A small robot car's 60 mm wheel carries eight free rollers between two hub halves; design the half nearer the car. Measure from the wheel's axis and the joint plane, z = 0, with z toward the car.

Eight steel pins, 2 mm × 28 mm, have their middles in the joint plane, 24 mm from the axis. The first is at (24, 0, 0) and points along (0, 1, 1). Each roller needs 24 mm free along its pin. The other half brings four spigots, 4 mm across and 0.8 mm long, on a 12.5 mm radius at 45°, bored for 2.2 mm tapping screws. A hexagonal plug, 7 mm long, enters from the car side with its shoulder at z = 14.7. It is 6.8 mm over flats at the shoulder and narrows by 0.6° a side toward its tip; small ribs on three of its faces crush to take up 0.08 mm of play over the flats. A central 2.2 mm screw's head bears at z = 6.1, facing outward.

The wheel carries 3.4 N and 0.08 N m. Stay within 29.5 mm radius and z = 17. We need 8,000 a year.

This half has to locate eight slanted pins, take the drive and still leave a plain two-part mould. I mould it in ABS, fed on the axis, where the gate is drilled out with the centre hole.

The pin pockets are slots that open toward the joint, so they need no side cores. They are 1.92 mm wide for 2 mm pins; the pinch keeps all eight standing while rollers are threaded on. The supporting tabs begin 12 mm from each pin's middle, which gives the rollers their 24 mm. Between the tabs the rim is pleated to follow the rollers, and the mould parts along those pleats.

A hollow drum, 34.4 mm across with a 1.5 mm wall, ties the rim to a 1.9 mm web. The hexagonal socket is 6.88 mm over flats and 7 mm deep, with 0.6° draft. Its 1.6 mm floor takes the central screw's head. The four joining screws sit in 4.5 mm wells, with their heads at z = 3.

The part in FreeCAD (millimetres):

```python
"""Inner hub A."""

import math
import FreeCAD as App
import Part
from FreeCAD import Vector

WHEEL_R = 30
ROLLERS = 8
ROLLER_R = 6
ROLLER_CIRCLE = WHEEL_R - ROLLER_R
ROLLER_ANGLE = 45
PIN_D = 2
POCKET_END = 14.3
POCKET_PINCH = 0.08
HUB_HALF, LAND_T = 14.2, 2
TAB_IN, TAB_OUT, TAB_R, TAB_TIP = 12, 15.8, 3.9, 26.8
RAMP_IN, RAMP_OUT, RAMP_SKEW = 6.5, 8, 27
PLEAT_R, RIDGE_R, LOBE_R = 30, 1, 1.5
LOBE = [(25.5, 2.4), (TAB_TIP, 10), (25.3, 14.2), (20.3, 14.2)]  # the tip falls away, to clear the floor as one roller hands over to the next
DRUM_R, DRUM_WALL = 17.2, 1.5
DISH_R = 17.5
HUB_FLOOR = 1.9
CENTRE_D, CENTRE_TUBE_D = 5.6, 8.4
RECESS_R, RECESS_Z = 15.5, 11.7
HUB_BOSS_D, HUB_BOSS_Z = 10, 14.7
HUB_SCREWS, HUB_SCREW_CIRCLE, WELL_D = 4, 12.5, 4.5
WELL_Z = 3
WELL_BOSS_D = 6.8
SPIGOT_D = 4
SPIGOT_H = 0.8
HEX_AF, HEX_L, HEX_FLOOR = 6.8, 7, 1.6
COUPLING_PLAY = 0.08
TAP_CLEAR = 2.4
DRAFT = 1
PIN_DRAFT = 0.6
LEAD_IN = 0.3
sin, cos, tan = (lambda a, f=f: f(math.radians(a)) for f in (math.sin, math.cos, math.tan))


def turned(point, angle):
    return (point[0] * cos(angle) - point[1] * sin(angle), point[0] * sin(angle) + point[1] * cos(angle))


def polygon(points):
    """A closed wire through the points."""
    return Part.makePolygon(points + points[:1])


def around(shape, count=ROLLERS, start=0):
    """Copies of a shape, evenly spaced about z."""
    return [shape.rotated(Vector(0, 0, 0), Vector(0, 0, 1), start + k * 360 / count) for k in range(count)]


def pegs(diameter, start, end, places=((0, 0),), draft=0):
    """Round bosses or cores from one level to another, narrowing by the draft."""
    radius, height = diameter / 2, end - start
    up = Vector(0, 0, 1)
    if draft == 0:
        return [Part.makeCylinder(radius, height, Vector(*at, start), up) for at in places]
    return [Part.makeCone(radius, radius - height * tan(draft), height, Vector(*at, start), up) for at in places]


def turning(outline):
    """A solid of revolution about z from (radius, height) corners."""
    face = Part.Face(polygon([Vector(r, 0, z) for r, z in outline]))
    return face.revolve(Vector(0, 0, 0), Vector(0, 0, 1), 360)


def lead_in(diameter, z, places=((0, 0),)):
    """The chamfer at the mouth of a bore that runs up from z."""
    return [Part.makeCone(diameter / 2 + LEAD_IN, diameter / 2 - 0.2, LEAD_IN + 0.2, Vector(*at, z), Vector(0, 0, 1)) for at in places]


def roller_plane(along=0):
    """Square to the first roller's pin; x points away from the axle."""
    way = Vector(0, sin(ROLLER_ANGLE), cos(ROLLER_ANGLE))
    return App.Placement(Vector(ROLLER_CIRCLE, 0, 0) + way * along, App.Rotation(Vector(1, 0, 0), -ROLLER_ANGLE))


def beyond(plane):
    """A large block on the upper side of a plane."""
    block = Part.makeBox(200, 200, 100, Vector(-100, -100, 0))
    block.Placement = plane
    return block


def pleat(tab, ramp, reach=18):
    """The wedge between one tab's face and the ramp that runs beside the next roller."""
    pin = roller_plane()
    skew = Vector(sin(RAMP_SKEW), -cos(RAMP_SKEW), 0)
    normal = pin.Rotation.multVec(skew)
    origin = pin.multVec(skew * ramp)
    step = App.Rotation(Vector(0, 0, 1), 360 / ROLLERS)
    slope = App.Placement(step.multVec(origin), App.Rotation(Vector(0, 0, 1), step.multVec(normal)))
    wedge = Part.makeBox(2 * reach, 2.5 * reach, 2 * reach, Vector(8, 0, -reach))
    return wedge.common(beyond(roller_plane(tab))).common(beyond(slope))


def pleated_ring():
    """The show face of the rim, from the dish to beyond the tabs, with its ridges blended."""
    ring = turning([(DISH_R + 0.4, -3), (PLEAT_R + 1, -3), (PLEAT_R, HUB_HALF), (DISH_R + 0.4, HUB_HALF)])
    ring = ring.cut(around(pleat(TAB_OUT, RAMP_OUT))).removeSplitter()
    ridges = [e for e in ring.Edges if isinstance(e.Curve, Part.Line) and e.BoundBox.ZMin > HUB_HALF - 0.01]
    return ring.makeFillet(RIDGE_R, ridges)


def pocket_slot(width, floor, end):
    """A slot along the first roller's pin that opens toward the other half; floor and end are measured from the pin's axis and middle."""
    corners = [turned(p, ROLLER_ANGLE) for p in ((TAB_IN - 0.5, floor), (end, floor), (end, -floor))]
    seat = (TAB_IN + POCKET_END) / 2 * cos(ROLLER_ANGLE)
    outline = [*corners[::-1], (corners[0][0], corners[2][1] - 3.5), (corners[2][0], corners[2][1] - 3.5)]
    slot = Part.Face(polygon([Vector(ROLLER_CIRCLE - width, y, z) for y, z in outline])).extrude(Vector(2 * width, 0, 0))
    walls = [Vector(ROLLER_CIRCLE + side * (width / 2 + (seat - z) * tan(PIN_DRAFT)), -WHEEL_R, z)
             for side, z in ((-1, 0), (1, 0), (1, HUB_HALF), (-1, HUB_HALF))]
    return slot.common(Part.Face(polygon(walls)).extrude(Vector(0, 2 * WHEEL_R, 0)))


def pin_pocket(width):
    """The seat of a pin's end, with a lead-in on both walls"""
    floor = max(width, PIN_D) / 2
    side = [(width / 2 + 2 * LEAD_IN, TAB_IN - LEAD_IN), (width / 2 - LEAD_IN, TAB_IN + 2 * LEAD_IN)]
    outline = side + [(-x, along) for x, along in side[::-1]]
    mouth = Part.Face(polygon([Vector(x, -TAB_R, along) for x, along in outline])).extrude(Vector(0, 2 * TAB_R, 0))
    mouth.Placement = roller_plane()
    mouth = mouth.common(pocket_slot(2 * width, floor, POCKET_END - 1))
    return mouth.fuse(pocket_slot(width, floor, POCKET_END)).removeSplitter()


def lobes(inset, z):
    """The outline of the tabs at one level, drawn in by the inset, with rounded corners."""
    points = [Vector(*turned(p, k * 360 / ROLLERS), z) for k in range(ROLLERS) for p in LOBE]
    corners = []
    for before, point, after in zip(points[-1:] + points[:-1], points, points[1:] + points[:1]):
        u, v = (point - before).normalize(), (after - point).normalize()
        inward = Vector(-u.y - v.y, u.x + v.x, 0) * (1 / (1 + u.dot(v)))
        corner = point + inward * inset
        if math.hypot(point.x, point.y) < TAB_TIP + 2:
            turn = u.cross(v).z
            side = 1 if turn > 0 else -1
            radius = LOBE_R - side * inset
            reach = radius * abs(turn) / (1 + u.dot(v))
            middle = corner + inward * (side * radius * (1 - 1 / inward.Length))
            corners.append([corner - u * reach, middle, corner + v * reach])
        else:
            corners.append([corner])
    edges = []
    for corner, following in zip(corners, corners[1:] + corners[:1]):
        if len(corner) == 3:
            edges.append(Part.Arc(*corner).toShape())
        edges.append(Part.LineSegment(corner[-1], following[0]).toShape())
    return Part.Wire(edges)


def lobed_flange():
    """The pleated rim with its tabs, on a solid drum."""
    under = turning([(DRUM_R - 0.2, -4), (PLEAT_R + 2, -4), (PLEAT_R + 2, HUB_HALF - LAND_T), (DRUM_R, HUB_HALF - LAND_T)])
    under = under.cut(around(pleat(TAB_IN, RAMP_IN))).removeSplitter()
    tip = TAB_TIP - ROLLER_CIRCLE + 0.1
    arc = Part.Arc(Vector(tip, 0, 0), Vector(tip - TAB_R + TAB_R * cos(45), TAB_R * sin(45), 0), Vector(tip - TAB_R, TAB_R, 0))
    rest = Part.makePolygon([Vector(x, y, 0) for x, y in
                             ((tip - TAB_R, TAB_R), (-3.5, TAB_R + 1.4), (-3.5, 12), (8, 12), (8, 0), (tip, 0))])
    trim = Part.Face(Part.Wire([arc.toShape()] + rest.Edges)).extrude(Vector(0, 0, TAB_OUT - TAB_IN + 2))
    trim.Placement = roller_plane(TAB_IN - 1)
    top = HUB_HALF + 0.5
    outline = Part.makeLoft([lobes(0, top), lobes(top * tan(DRAFT), 0)], True, True)
    flange = pleated_ring().fuse(pegs(2 * DISH_R + 0.8, 0, HUB_HALF)).removeSplitter()
    flange = flange.common(outline)
    flange = flange.cut(under)
    return flange.cut(around(trim)).removeSplitter()


HUB_SCREWS_AT = [turned((HUB_SCREW_CIRCLE, 0), 45 + k * 360 / HUB_SCREWS) for k in range(HUB_SCREWS)]


def posts(diameter, height):
    """Screw posts that merge with the drum's wall."""
    spread = height * tan(DRAFT)
    sections = []
    for grow, z in ((0, 0), (spread, height)):
        near, far, half = HUB_SCREW_CIRCLE - grow, DRUM_R - 1.3 + grow, diameter / 2 - 1 + grow
        sections.append(polygon([Vector(near, -half, z), Vector(far, -half, z), Vector(far, half, z), Vector(near, half, z)]))
    web = Part.makeLoft(sections, True, True)
    post = Part.makeCone(diameter / 2, diameter / 2 + spread, height, Vector(HUB_SCREW_CIRCLE, 0, 0), Vector(0, 0, 1))
    return around(post.fuse(web).removeSplitter(), HUB_SCREWS, 45)


def hexagon(across_flats, z):
    radius = across_flats / 2 / cos(30)
    return polygon([Vector(radius * cos(30 + 60 * k), radius * sin(30 + 60 * k), z) for k in range(6)])


def inner_hub():
    under, floor = RECESS_Z - HUB_FLOOR, HUB_BOSS_Z - HEX_L
    hub = lobed_flange()
    hub = hub.cut(around(pin_pocket(PIN_D - POCKET_PINCH)))
    hub = hub.cut(turning([(0, -1), (DRUM_R - DRUM_WALL, -1), (DRUM_R - DRUM_WALL - 0.2, under), (0, under)]))
    hub = hub.fuse(posts(WELL_BOSS_D, under + 0.5)).removeSplitter()
    hub = hub.cut(turning([(0, RECESS_Z), (RECESS_R, RECESS_Z), (DISH_R, HUB_HALF), (DISH_R, HUB_HALF + 1), (0, HUB_HALF + 1)]))
    hub = hub.fuse(turning([(CENTRE_D / 2, 0), (CENTRE_TUBE_D / 2 - 0.2, 0), (CENTRE_TUBE_D / 2, floor - HEX_FLOOR - 1), (HUB_BOSS_D / 2 + 0.1, floor - 0.5),
                            (HUB_BOSS_D / 2 + 0.2, RECESS_Z), (HUB_BOSS_D / 2, HUB_BOSS_Z), (0, HUB_BOSS_Z), (0, floor - HEX_FLOOR), (CENTRE_D / 2 - 0.15, floor - HEX_FLOOR)]))
    hub = hub.removeSplitter()
    socket = HEX_AF + COUPLING_PLAY
    hub = hub.cut(Part.makeLoft([hexagon(socket, HUB_BOSS_Z), hexagon(socket - 2 * HEX_L * tan(PIN_DRAFT), floor)], True, True))
    hub = hub.cut(pegs(TAP_CLEAR, 0, floor, [(0, 0), *HUB_SCREWS_AT]))
    hub = hub.cut(pegs(WELL_D, WELL_Z, HUB_HALF, HUB_SCREWS_AT, -DRAFT))
    hub = hub.cut(pegs(SPIGOT_D + 0.15, 0, SPIGOT_H + 0.6, HUB_SCREWS_AT, 2))
    hub = hub.cut(lead_in(SPIGOT_D + 0.15, 0, HUB_SCREWS_AT))
    hub = hub.cut(turning([(0, HUB_BOSS_Z - 1), (HEX_AF / 2 - 0.2, HUB_BOSS_Z - 1), (HEX_AF / 2 + 0.8, HUB_BOSS_Z), (0, HUB_BOSS_Z)]))
    return hub.removeSplitter()


result = inner_hub()
Part.show(result)
```
